Inside each vacuum bottle a copper vapour shield hangs in a Kovar ring that is sealed into the glass. Six small parts, 60° apart, connect the two and keep the shield central.

The shield is a tube of 88 mm outside diameter and weighs 0.47 kg. It runs straight for 50 mm above the bottle's mid-plane. The ring has an 89 mm bore, and its flat upper face lies 2 mm above that plane. The glass wall stands on the same face with a bore of 102 mm and must not be touched.

The joints are made in a furnace, and later the arc heats the shield. Copper then grows about three times as much as the ring, which must not pass that strain on to its glass seal. Each operation jolts the shield, 10,000 times in all. Nothing may give off gas in the vacuum.

Three bottles per breaker make 9,000 pieces a year.

At 9,000 a year this should be a piece of strip with one bend. I shear it off Kovar strip without scrap and form it on a multi-slide machine. Kovar matches the ring, so the foot does not work against it when both are heated.

The clip is an L, 6 mm wide and 0.5 mm thick. Its 6 mm foot lies on the ring and ends at a radius of 50 mm, 1 mm short of the glass. Its 14 mm leg stands against the shield. The foot is brazed to the ring, but only the top 4 mm of the leg to the shield; stop-off keeps the braze from running further down. It is an oxide powder that would shed gas and dust in the vacuum, so it is washed out from behind the legs, with ultrasound, before the bottle is closed.

The width suits the round shield: a flat leg of 6 mm leaves 3² / (2 x 44) = 0.1 mm at its edges, which braze can fill. A much wider one would touch only along its middle.

The strip is thin on purpose. It can give way only where it is free, though: brazed over its whole height, the leg would leave just the 1 mm bend to flex, and would strain the ring and its glass seal. Cooling from a braze at 780 °C, the shield's radius shrinks about 44 x 760 x (19 - 10) x 10^-6 = 0.3 mm more than the ring's; above some 435 °C Kovar loses its low expansion. The 9 mm of leg between bend and braze take that up. They yield once as they cool, at 300 MPa, and then pull on the ring with only 2 x (6 x 0.5² / 4 x 300) / 9 = 25 N per clip. The load is small, as each clip holds 0.47 / 6 = 0.08 kg; the 10,000 jolts are to be tested.

The part in OpenSCAD (millimetres):

```openscad
// Shield clip. Stands on the centre ring; its leg lies on y = 0, against the shield.

$fn = 96;

width = 6;
foot = 6;
leg = 14;
t = 0.5;

// A quarter turn about the centre of the bend, from the leg to the foot.
function bend(radius) = [
    for (i = [0 : $fn / 4])
        let (a = 180 + i * 360 / $fn)
        [2 * t + radius * cos(a), 2 * t + radius * sin(a)]
];

module outline() {
    inner = bend(t);
    polygon(concat(
        [[0, leg]],
        bend(2 * t),
        [[foot, 0], [foot, t]],
        [for (i = [len(inner) - 1 : -1 : 0]) inner[i]],
        [[t, leg]]
    ));
}

rotate([90, 0, 90])
    linear_extrude(height = width, center = true)
        outline();
```
